A bar of cameras stands ahead of a drone's body, and this part holds its right end; a landing puts up to 20 N downward on it. Take x from the aircraft's centre plane, y forward from the body's upright front face and z from the lower of two M2.5 threads in that face, which lie at x = 38.2, z = 0 and 11. The bar's flat top lies at z = -27 from y = 74.5 to 81.5, with an M2.5 thread at x = 32, y = 78. An air grille fills the face inboard of x = 27.5 and the body's skin, which leans, begins at x = 41.4 to 41.8, so the part has to fit between them. It works outdoors from -20 to 45 °C, and 10,000 are wanted a year.

The strut is a small cantilever with two seats at right angles. Die casting in A380 gives the blade and both seats in one piece, leaving the two seats to mill and three holes to drill, one of them spot-faced.

- The blade is 6 mm thick and centred on x = 32, over the bar's screw. That leaves 1.5 mm to the grille. The foot spreads outboard to x = 41.2 to reach the two body screws.
- At the body, where bending is greatest, the blade is 20 mm deep, with a triangular window in its middle.
- Near the bar it is about 5.3 mm deep. There 20 N x 29 mm on a 28 mm³ section gives 21 MPa, low for this alloy.
- A 3 mm foot lies on the bar and takes its screw from above. Its top is cast 0.2 mm higher and spot-faced for the screw, whose head would otherwise rock on the ridge that the draft leaves.
- The die parts along the blade's middle plane, and both sides of the blade draft away from it. So do the seats: the face against the body runs 9.2 mm along the die's pull, and the foot's top, underside and ends run 3 mm, and without draft they would drag in the die. The foot's top and ends have 1.5°, which takes 0.08 mm. The two seating faces are cast with the same draft on 0.5 mm of stock, of which 0.26 mm is left at the body seat's outer edge, and are milled flat.

The model, in build123d:

```python
"""Right nose strut. The origin is the aircraft's: the body's front face lies at y = 132.5, and the lower of its two threads at z = 262."""

import functools
import math
from collections import namedtuple
from build123d import *

DRAFT = 1
CAST_DRAFT = 1.5
STOCK = 0.5  # left on cast faces that are milled
CLEAR = {2: 2.4, 2.2: 2.6, 2.5: 2.9, 2.9: 3.3, 3: 3.4, 4: 4.5}
FACE_Y = 132.5
FACE_X = 41
STRUT_X, STRUT_T = 32, 6
STRUT_SCREWS = [(38.2, z) for z in (262, 273)]
BAR_Y = (207, 214)
BAR_TOP = 235
FOOT_Y = 210.5


def tan(degrees):
    return math.tan(math.radians(degrees))


FRONT = Plane((0, 0, 0), (1, 0, 0), (0, -1, 0))  # draws in x and z; its normal points to the tail


def oblong(x0, x1, y0, y1, radius=0):
    return [(x0, y0, radius), (x1, y0, radius), (x1, y1, radius), (x0, y1, radius)]


def turns(corners):
    """Each corner as a point, with the directions into and out of it and the angle between them."""
    points = [Vector(c[0], c[1]) for c in corners]
    ways = [(q - p).normalized() for p, q in zip(points, points[1:] + points[:1])]
    return [(p, a, b, math.atan2(a.cross(b).Z, a.dot(b))) for p, a, b in zip(points, ways[-1:] + ways, ways)]


def drawn_in(corners, inset):
    """The corners (x, y, radius) of an outline that lies so far inside another."""
    inset *= math.copysign(1, sum(bend for *_, bend in turns(corners)))
    moved = [(p + Vector(-a.Y - b.Y, a.X + b.X) * (inset / (1 + a.dot(b))), bend) for p, a, b, bend in turns(corners)]
    return [(p.X, p.Y, max(c[2] - inset * math.copysign(1, bend), 0.15) if c[2:] and c[2] else 0) for c, (p, bend) in zip(corners, moved)]


def sketch(corners, inset=0, on=Plane.XY):
    """A face through corners (x, y) or (x, y, radius), drawn in by inset all round."""
    rounds = []
    for (x, y, radius), (_, a, b, bend) in zip(drawn_in(corners, inset), turns(corners)):
        p, reach = Vector(x, y), radius * math.tan(abs(bend) / 2)
        rounds.append((p - a * reach, p + (b - a).normalized() * (radius / math.cos(bend / 2) - radius), p + b * reach) if radius else (p,))
    edges = []
    for here, after in zip(rounds, rounds[1:] + rounds[:1]):
        if len(here) > 1:
            edges.append(Edge.make_three_point_arc(*here))
        edges.append(Edge.make_line(here[-1], after[0]))
    return Face(Wire([edge.transform_shape(on.reverse_transform) for edge in edges]))


def layers(corners, levels, on=Plane.XY, mode=Mode.ADD):
    """An outline carried through levels (height, inset)."""
    return loft([sketch(corners, inset, on.offset(z)) for z, inset in levels], ruled=True, mode=mode)


def pad(corners, z0, z1, draft=DRAFT, on=Plane.XY, mode=Mode.ADD):
    """An extrusion that is true to its outline at z0 and narrows toward z1."""
    if not draft:
        return extrude(sketch(corners, 0, on.offset(z0)), z1 - z0, dir=on.z_dir, mode=mode)
    return layers(corners, [(z0, 0), (z1, abs(z1 - z0) * tan(draft))], on, mode)


def slab(corners, half, draft=CAST_DRAFT, on=Plane.XY, mode=Mode.ADD):
    """An extrusion to both sides of a parting plane."""
    return layers(corners, [(-half, half * tan(draft)), (0, 0), (half, half * tan(draft))], on, mode)


def turned(profile, at=(0, 0), on=Plane.XY, mode=Mode.ADD):
    """A profile (radius, height) revolved about the plane's normal."""
    centre = on.from_local_coords((*at, 0))
    return revolve(sketch(profile, 0, Plane(centre, on.x_dir, -on.y_dir)), Axis(centre, on.z_dir), mode=mode)


block = functools.partial(pad, draft=0)
Drilling = namedtuple("Drilling", "at along d depth tap thread ream", defaults=(0, 0, 0))
DOWN = (0, 0, -1)


def drill(drillings):
    """Drilled, reamed and tapped holes, with the drill's point."""
    tools = []
    for h in drillings:
        r = (h.ream or h.d) / 2
        mouth = [(h.tap / 2, -0.5), (h.tap / 2, h.thread), (r, h.thread)] if h.tap else [(r, -0.5)]
        tools.append(turned([(0, -0.5), *mouth, (r, h.depth), (0, h.depth + 0.6 * r)], on=Plane(h.at, z_dir=h.along), mode=Mode.PRIVATE))
    add(tools, mode=Mode.SUBTRACT)


STRUT_PROFILE = [(FACE_Y + 1, 277.5), (139, 277.5, 3), (174, 259, 6), (181, 246, 4), (205, 240.5, 3), (207.5, BAR_TOP + 1), (202, BAR_TOP + 1, 1), (177, 241.5, 5), (170, 251, 4),
                 (139, 257.5, 3), (FACE_Y + 1, 257.5)]
STRUT_PAD_T, STRUT_FOOT_T = 3.5, 3
SPOT_D, SPOT_T = 5.2, 0.2  # the spot face under the head of the foot's screw


def strut_holes(side):
    return [*(Drilling((side * x, FACE_Y + STRUT_PAD_T, z), (0, -1, 0), CLEAR[2.5], STRUT_PAD_T + 1) for x, z in STRUT_SCREWS),
            Drilling((side * STRUT_X, FOOT_Y, BAR_TOP + STRUT_FOOT_T), DOWN, CLEAR[2.5], STRUT_FOOT_T + 1)]


cast = False

middle = Plane.YZ.offset(STRUT_X)
with BuildPart() as strut:
    slab(STRUT_PROFILE, STRUT_T / 2, on=middle)
    layers([(141, 262.5, 1.2), (163, 258, 0.6), (141, 270.5, 1.2)], [(-STRUT_T / 2, -0.1), (0, 0), (STRUT_T / 2, -0.1)], middle, Mode.SUBTRACT)
    inner, outer, face = STRUT_X - STRUT_T / 2, FACE_X + 0.2, FACE_Y + STRUT_PAD_T
    # Both seats are cast with draft and stock
    back, lean = FACE_Y - STOCK, STRUT_T / 2 * tan(CAST_DRAFT)
    outline = block([(inner, 257.2), (STRUT_X, 257), (outer, 257.4, 1.5), (outer, 277.6, 1.5), (STRUT_X, 278), (inner, 277.8)], 1 - back, -face - 1, on=FRONT, mode=Mode.PRIVATE)
    add(outline & block([(inner, back + lean), (STRUT_X, back), (outer, back + (outer - STRUT_X) * tan(CAST_DRAFT)), (outer, face - 0.05), (STRUT_X, face + 0.1), (inner, face)],
                        256, 279, mode=Mode.PRIVATE))
    side, top = STRUT_X + STRUT_T / 2, BAR_TOP + STRUT_FOOT_T
    plan = [(inner, 201 + lean, 1), (STRUT_X, 201), (side, 201 + lean, 1), (side, BAR_Y[1] - lean, 1), (STRUT_X, BAR_Y[1]), (inner, BAR_Y[1] - lean, 1)]
    add(block(plan, BAR_TOP - 1, top + 1, mode=Mode.PRIVATE)
        & slab(oblong(200, BAR_Y[1] + 1, BAR_TOP - STOCK, top + SPOT_T), STRUT_T / 2 + 1, on=middle, mode=Mode.PRIVATE))
    if not cast:
        block(oblong(inner - 1, outer + 1, back - 1, FACE_Y), 256, 279, mode=Mode.SUBTRACT)  # the seats are milled flat
        block(oblong(inner - 1, side + 1, 200, BAR_Y[1] + 1), BAR_TOP - 1, BAR_TOP, mode=Mode.SUBTRACT)
        turned([(0, top), (SPOT_D / 2, top), (SPOT_D / 2, top + 1), (0, top + 1)], (STRUT_X, FOOT_Y), mode=Mode.SUBTRACT)
        drill(strut_holes(1))

result = strut.part
```
